On a spinning target disk, each 150 mm wafer is held at its edge by a small sprung lever. Positions are from the wafer's centre: y toward the spin axis, z up from its underside.

- The wafer is 0.675 mm thick and must be free to lift straight out when the lever is open.
- The lever turns on a 4 mm pin at y 88, z −31, in a slot 10.4 mm wide from y 68 to 104, its corners rounded to a radius of 3 mm.
- A spring, 6 mm across and 22.5 mm long as fitted, pushes down at y 56 from z −6.
- To open it, a cam rises from below. Its upright face then stands at y 97, from z −65 to −38. Above that it slopes back to y 103 at its top, z −18, to catch the lever as it rises.
- Between the slot and the wafer's centre, the disk's underside is at z −14.5.
- The disk turns at 1200 rpm with the pin 275 mm from its axis. Spinning must not open the lever.
- High vacuum. The ion beam strikes it, and no metal may reach the wafers.
- 156 a year.

Spin is the main load. The lever weighs about 22 g, so it pulls outward with 0.022 × 126² × 0.28 = 98 N, far more than so small a spring could hold. The shape is therefore balanced round the pin: a tail below offsets the head above, and the centre of mass lies about 1 mm above the pin. Spinning then presses the tip shut.

The tip reaches 1.5 mm over the wafer's edge. An arm toward the wafer's centre takes the spring in a pocket 1.5 mm deep. The tail's foot reaches to y 100, so the cam pushes it back 3 mm, about 25 mm below the pin. That turns the lever 0.12 rad and draws the tip back 3.9 mm, 2.4 mm clear of the wafer.

The empty site sets the foot's reach. There nothing holds the tip up: it sinks into the slot until it meets the rounded corners near y 70, and the lever turns about 0.1 rad too far. A foot reaching to y 102 would draw the tip 5 mm clear of a wafer, but on an empty site it would swing out to y 104.7. That is 1.7 mm past the cam's top edge, so the rising cam would jam under it and the site could not be loaded. This foot swings out to y 102.6, 0.4 mm inside the edge. Its lower corner is rounded to a radius of 5 mm, so that the cam still slides past if it stands a little too far in.

It is one profile, 10 mm thick, milled from 6061 plate, with 0.2 mm play on each side of the slot. Aluminium keeps the pull low. A silicon coating keeps the beam from sputtering metal onto the wafers.

CAD program (build123d, mm):

```python
"""Wafer clamp."""

from functools import cache
from math import hypot
from build123d import *

def both(half, middle=0):
    return (middle - half, middle + half)


WAFER_T = 0.675
CLAMP_PIVOT = (88, -31)
CLAMP_TIP = 73.5
CLAMP_W = 10
CLAMP_SPRING = (6, 4.8, 22.5)
CLAMP_SPRING_AT = (56, -28.5)
CUT = Mode.SUBTRACT
RIGHT = (1, 0, 0)
BACK = (0, 1, 0)
UP = (0, 0, 1)
ALONG = {"x": RIGHT, "y": BACK, "z": UP}
CENTRE = [(0, 0)]


def across(axis, level):
    return {"x": Plane.YZ.offset(level), "y": Plane.XZ.offset(-level), "z": Plane.XY.offset(level)}[axis]


def outline(points):
    """A sketch through corners (u, v) or (u, v, radius)."""
    with BuildSketch() as sketch:
        Polygon(*[p[:2] for p in points], align=None)
        for radius in sorted({p[2] for p in points if len(p) > 2 and p[2]}):
            fillet([v for v in sketch.vertices() if any(p[2:] == (radius,) and hypot(v.X - p[0], v.Y - p[1]) < 1e-4 for p in points)], radius)
    return sketch.sketch


def prism(points, start, end, axis="z", mode=Mode.ADD):
    extrude(across(axis, start) * outline(points), end - start, dir=ALONG[axis], mode=mode)


def boss(diameter, start, end, at=CENTRE, axis="z", mode=Mode.ADD, bore=0):
    with BuildSketch() as sketch:
        with Locations(*at):
            Circle(diameter / 2)
            if bore:
                Circle(bore / 2, mode=CUT)
    extrude(across(axis, start) * sketch.sketch, end - start, dir=ALONG[axis], mode=mode)


def holes(diameter, start, end, at=CENTRE, axis="z"):
    boss(diameter, start, end, at, axis, CUT)


@cache
def make_wafer_clamp():
    """Its centre of mass lies just above the pin, so the spin shuts it."""
    with BuildPart() as p:
        # The foot ends at y 100: on an empty site it swings out, and must stay inside the cam's top edge
        prism([(CLAMP_TIP, WAFER_T), (77, WAFER_T, 3), (82, -8, 3), (82, -27, 3), (40, -27), (40, -32), (84, -32, 3), (86, -61), (100, -61, 5), (100, -53, 3), (92, -51, 3),
               (93, -18), (84, 3.5), (CLAMP_TIP, 3.5)], *both(CLAMP_W / 2), "x")
        holes(4.1, *both(CLAMP_W / 2), [CLAMP_PIVOT], "x")
        holes(CLAMP_SPRING[0] + 1, CLAMP_SPRING_AT[1], -27, [(0, CLAMP_SPRING_AT[0])])
    return p.part


result = make_wafer_clamp()
```
